This is the landing leg under each side arm of a 66 kg seeding drone. We need 200 a year.

Take the floor of the upper socket as datum. The leg runs down from there, splayed outward 21° from vertical. The socket is a 25.15 mm bore, 40 mm deep, with an M4 cross bolt 24 mm from its floor, square to the plane of the splay. At the bottom a moulded foot slips over the leg and is bonded on. Its support pads lie level with the ground, and the leg's axis meets them 606 mm from the datum.

A hard landing puts 350 N upward and 250 N outward on the foot at the same time. The leg stands in mud and is rinsed daily. Every gram is lifted on each flight, so keep it light.

Bending at the socket's mouth decides this leg. Across its axis the foot pushes with 350 x sin 21° + 250 x cos 21° = 359 N, and 566 mm of leg stand free, so the moment is 203 N m.

The socket asks for a 25 mm tube. With a 2 mm wall its section modulus is 770 mm³, and the stress is 264 MPa. 6061-T6 yields near 275 MPa and would have no margin; 7075-T6, near 500, has almost twice what is needed. A 1 mm wall would reach 467 MPa, too close. The tube weighs about 0.25 kg.

It is sawn from stock. The lower end is cut at 21°, so that it stands flat on the foot's level pads. One 4.5 mm hole is drilled through for the cross bolt; it lies inside the socket, away from the highest stress. Anodising guards it against mud and water.

CAD program (CadQuery, mm):

```python
"""Side leg. z = 0 is its upper end, on the socket's floor, and z runs down the leg."""

import cadquery as cq

M4_CLEAR = 4.5
LEG_D = 25
LEG_WALL = 2
LEG_SPLAY = 21
SIDE_LEG_L = 606
SOCKET_FLOOR = 16
SOCKET_BOLT = 40
length = SIDE_LEG_L

tube = (
    cq.Workplane("XY")
    .circle(LEG_D / 2)
    .circle(LEG_D / 2 - LEG_WALL)
    .extrude(length + LEG_D)
)
foot_cut = (
    cq.Workplane("XY", origin=(0, 0, length))
    .transformed(rotate=(0, LEG_SPLAY, 0))
    .rect(4 * LEG_D, 4 * LEG_D)
    .extrude(2 * LEG_D)
)
bolt_hole = (
    cq.Workplane("XZ", origin=(0, 0, SOCKET_BOLT - SOCKET_FLOOR))
    .circle(M4_CLEAR / 2)
    .extrude(LEG_D, both=True)
)

result = tube.cut(foot_cut).cut(bolt_hole)
```
